- Drives the swinging frame of a flask shaker from a rotating arm, inside a warm, damp chamber.
- Arm: 8 mm thick and 24 mm wide, with a 9 mm hole for the pin, countersunk from below. Datum: the arm's top face.
- Frame bearing: ball bearing with a 15 mm bore, 11 mm wide, its lower face 21.5 mm above the arm. Its inner ring must not turn on the pin.
- The bearing's housing hangs down to 18 mm above the arm.
- Load: about 16 kg swung at a throw of 12.7 mm and 400 rpm gives 357 N, and with friction about 380 N, square to the pin and turning with it.
- Runs last up to a week.
- 400 a year.

The 380 N acts at the middle of the bearing, 27 mm above the arm, and tries to tip the pin off its seat. A plain 15 mm pin would have a narrow footing. I give it a foot 22 mm in diameter, which the 24 mm arm still supports. Holding it down then takes 380 × 27 / 11 = 930 N, little for an M8 screw from below. The thread is 12 mm deep.

The foot is 16 mm high and ends 2 mm under the bearing's housing. Only 11 mm of lever is left on the thinner part: 380 × 11 / 330 mm³ = 13 MPa.

The upper part is 14.98 mm, which leaves a thin gap for retaining compound in the bearing. A press fit would have to be forced on with the frame in place. The pin is 32.5 mm long, flush with the bearing's top, and a 1 mm chamfer leads it in.

Stainless 303 turns well and stands the damp.

The model, in build123d:

```python
"""Crank pin."""

from build123d import *

UP = (Align.CENTER, Align.CENTER, Align.MIN)
LINER_T = 1
DECK_Z = 177
FLOOR_Z = DECK_Z + LINER_T
HOUSING_FLANGE = (88, 4)
HOUSING_Z = FLOOR_Z + HOUSING_FLANGE[1]
CRANK_BEARING = (15, 35, 11)
CARRIER_Z = HOUSING_Z + 7
CARRIER_T = 6
ARM_T = 8
ARM_Z = CARRIER_Z + CARRIER_T
FRAME_Z = 237
CRANK_SEAT = 12.5
PIN_BASE, PIN_D, PIN_L = (22, 16), CRANK_BEARING[0] - 0.02, FRAME_Z - CRANK_SEAT + CRANK_BEARING[2] - ARM_Z - ARM_T

with BuildPart() as pin:
    Cylinder(PIN_BASE[0] / 2, PIN_BASE[1], align=UP)
    Cylinder(PIN_D / 2, PIN_L, align=UP)
    chamfer(pin.edges().sort_by(Axis.Z)[-1], 1)
    Hole(4, 12)

result = pin.part
```
